- Two of these sit on an M8 rod behind a sliding spindle: 300 a year.
- The inner one is the spindle's adjustable stop. It lands on a washer of 24 mm outside diameter, under 85 N of spring force. The washer is 2 mm thick and lies on the end of a round sleeve, 36 mm in diameter and 22 mm long.
- The outer one jams against the inner one and keeps the setting.
- The operator sets and jams them with the fingers only, and also pulls on them to draw the spindle back, with up to 120 N.
- Datum: the face towards the washer. The rod passes right through.
- Dusty workshop, oily hands.

Finger grip decides the size. About 20 N on each side of a 50 mm rim gives 1 Nm. On an M8 thread that jams the pair with roughly 1 / (0.2 × 0.008) = 625 N, five times the hardest pull.

The rim is 7.5 mm long and knurled. It stands only 3.5 mm off the end of the sleeve, so a rim of 31 mm, 5 mm smaller in diameter than the sleeve, gives fingers no edge to pull on: oily fingers must start the pull against 85 N by the knurl alone. At 50 mm the rim overhangs the sleeve by 7 mm all round, and fingertips can hook behind it. A hub of 18 mm, 1.5 mm high, makes the contact. It lies wholly on the 24 mm washer and keeps the knurl off it.

The thread runs through the full 9 mm, about seven turns, which is ample for these forces. Everything is round about one axis, so the nut is turned, knurled and tapped from free-cutting bar. Chamfers of 0.6 mm take the sharp ends off the knurl. Blackening and a little oil keep rust away.

The model, in build123d:

```python
"""Knurled nut."""

from build123d import *

ROD_TAP = (8, 10)
NUT_D, NUT_L, NUT_HUB_D, NUT_HUB, NUT_CHAMFER = 50, 9, 18, 1.5, 0.6  # the knurled rim is drawn plain; fingers hook behind it
X = Vector(1, 0, 0)
DOWN = (Align.CENTER, Align.CENTER, Align.MAX)


def holes(places, face, *steps):
    """Stepped holes, each step (diameter, depth), into the face that looks along `face`."""
    with Locations(*[Plane(place, z_dir=face) for place in places]):
        for d, depth in steps:
            Cylinder(d / 2, depth, align=DOWN, mode=Mode.SUBTRACT)


def turned(*profile):
    """A body of revolution about x, from its (x, diameter) corners."""
    with BuildPart() as body:
        with BuildSketch():
            Polygon((profile[0][0], 0), (profile[-1][0], 0), *[(x, d / 2) for x, d in reversed(profile) if d], align=None)
        revolve(axis=Axis.X)
    return body.part


def drum(x0, x1, d, edge):
    """The corners of a cylinder with both edges chamfered."""
    return (x0, d - 2 * edge), (x0 + edge, d), (x1 - edge, d), (x1, d - 2 * edge)


with BuildPart() as nut:
    add(turned(*drum(-NUT_L, -NUT_HUB, NUT_D, NUT_CHAMFER), (-NUT_HUB, NUT_HUB_D), (0, NUT_HUB_D)))
    holes([(0, 0, 0)], X, (ROD_TAP[0], NUT_L))

result = nut.part
```
